A hairdresser sets the blade tension of a pair of shears with this part, by bare and often wet fingers.

- Screw: fixed against turning, M3 × 0.35, its end 3.75 mm above the spring's top face. The last 0.4 mm is domed and has no thread. The end should not stick out and catch hair.
- Spring below: 90 N/mm, 8.8 mm wide, with two pips opposite each other on a 3 mm radius. Each pip is 0.3 mm high, 0.6 mm wide on top and 1.2 mm at its foot.
- Each step must be felt, change the clamp by 2 to 3 N, and hold by itself.
- The clamp is 16 N in normal use; the spring pushes with up to 34 N during a step.
- Oil and daily disinfectant.
- 10,000 a year.

The step size fixes the count. Twelve stops a turn move the nut 0.35 / 12 = 0.029 mm, or 2.6 N on this spring, and an even number lets both pips drop in together.

The stops are conical dimples, 0.3 mm deep with 30° flanks, as a 120° cutter leaves them. The pips enter by 0.13 mm, so the nut rides 0.17 mm clear of the leaf. At the normal clamp a click takes about 70 N mm, which is 15 N at the rim of a 9.2 mm nut. A straight knurl of 48 grooves gives wet fingers their hold.

At 3.6 mm high the nut ends level with the screw. Its top is domed, with a countersunk mouth and a fine line across it.

I turn it from bar in stainless 303, which cuts and taps cleanly. It stays soft, so the dimples will wear before the spring's pips do.

The model, in FreeCAD:

```python
"""Thumb nut."""

from math import hypot, radians, sqrt, tan

import FreeCAD as App
import Part
from FreeCAD import Vector

LINE_DEPTH = 0.12
THREAD_D = 3
PIP_AT = 3
PIP_ANGLE = 90
NUT_D, NUT_H, NUT_RIM_H, NUT_CHAMFER = 9.2, 3.6, 2.9, 0.2
NUT_MOUTH_D, DOME_R, LINE_ANGLE = 3.8, 6, 15
NUT_LEAD_IN = 0.1
KNURLS, KNURL_DEPTH = 48, 0.15  # straight knurl, DIN 82 RAA 0.6
CLICKS, DIMPLE_DEPTH, DIMPLE_FLANK = 12, 0.3, 30  # a click is 0.03 mm of thread, and takes 70 N mm
DIMPLE_START = PIP_ANGLE - LINE_ANGLE

ORIGIN, Y_AXIS, Z_AXIS = Vector(0, 0, 0), Vector(0, 1, 0), Vector(0, 0, 1)

bore, rim, sink = THREAD_D / 2, NUT_D / 2, (NUT_MOUTH_D - THREAD_D) / 2

# centre of the dome's arc, from its chord
run, drop = rim - NUT_MOUTH_D / 2, NUT_H - NUT_RIM_H
chord = hypot(run, drop)
reach = sqrt(DOME_R**2 - (chord / 2) ** 2) / chord
crown_x = (rim + NUT_MOUTH_D / 2) / 2 - reach * drop
crown_z = (NUT_H + NUT_RIM_H) / 2 - reach * run

mouth_edge = Vector(NUT_MOUTH_D / 2, 0, NUT_H)
rim_edge = Vector(rim, 0, NUT_RIM_H)
dome = Part.Arc(
    mouth_edge,
    Vector(crown_x + DOME_R * drop / chord, 0, crown_z + DOME_R * run / chord),
    rim_edge,
).toShape()
sides = Part.makePolygon([
    rim_edge,
    Vector(rim, 0, NUT_CHAMFER),
    Vector(rim - NUT_CHAMFER, 0, 0),
    Vector(bore + NUT_LEAD_IN, 0, 0),
    Vector(bore, 0, NUT_LEAD_IN),
    Vector(bore, 0, NUT_H - sink),
    mouth_edge,
])
nut = Part.Face(Part.Wire([dome] + sides.Edges)).revolve(ORIGIN, Z_AXIS, 360)

# straight knurl
groove = Part.Face(Part.makePolygon([
    Vector(rim + KNURL_DEPTH, 0, 0),
    Vector(rim, KNURL_DEPTH, 0),
    Vector(rim - KNURL_DEPTH, 0, 0),
    Vector(rim, -KNURL_DEPTH, 0),
    Vector(rim + KNURL_DEPTH, 0, 0),
])).extrude(Vector(0, 0, NUT_H))
knurl = [groove.rotated(ORIGIN, Z_AXIS, i * 360 / KNURLS) for i in range(KNURLS)]

# dimples for the pips
dimple = Part.makeCone(
    DIMPLE_DEPTH / tan(radians(DIMPLE_FLANK)), 0, DIMPLE_DEPTH, Vector(PIP_AT, 0, 0)
)
dimples = [
    dimple.rotated(ORIGIN, Z_AXIS, DIMPLE_START + i * 360 / CLICKS) for i in range(CLICKS)
]

# the line across the dome
crown_top = crown_z + DOME_R
line = Part.Face(Part.makePolygon([
    Vector(crown_x, LINE_DEPTH, crown_top),
    Vector(crown_x, 0, crown_top + LINE_DEPTH),
    Vector(crown_x, -LINE_DEPTH, crown_top),
    Vector(crown_x, 0, crown_top - LINE_DEPTH),
    Vector(crown_x, LINE_DEPTH, crown_top),
])).revolve(Vector(crown_x, 0, crown_z), Y_AXIS, 45)

result = nut.cut(knurl).cut(dimples).cut(line).cut(line.mirror(ORIGIN, Vector(1, 0, 0)))
Part.show(result)
```
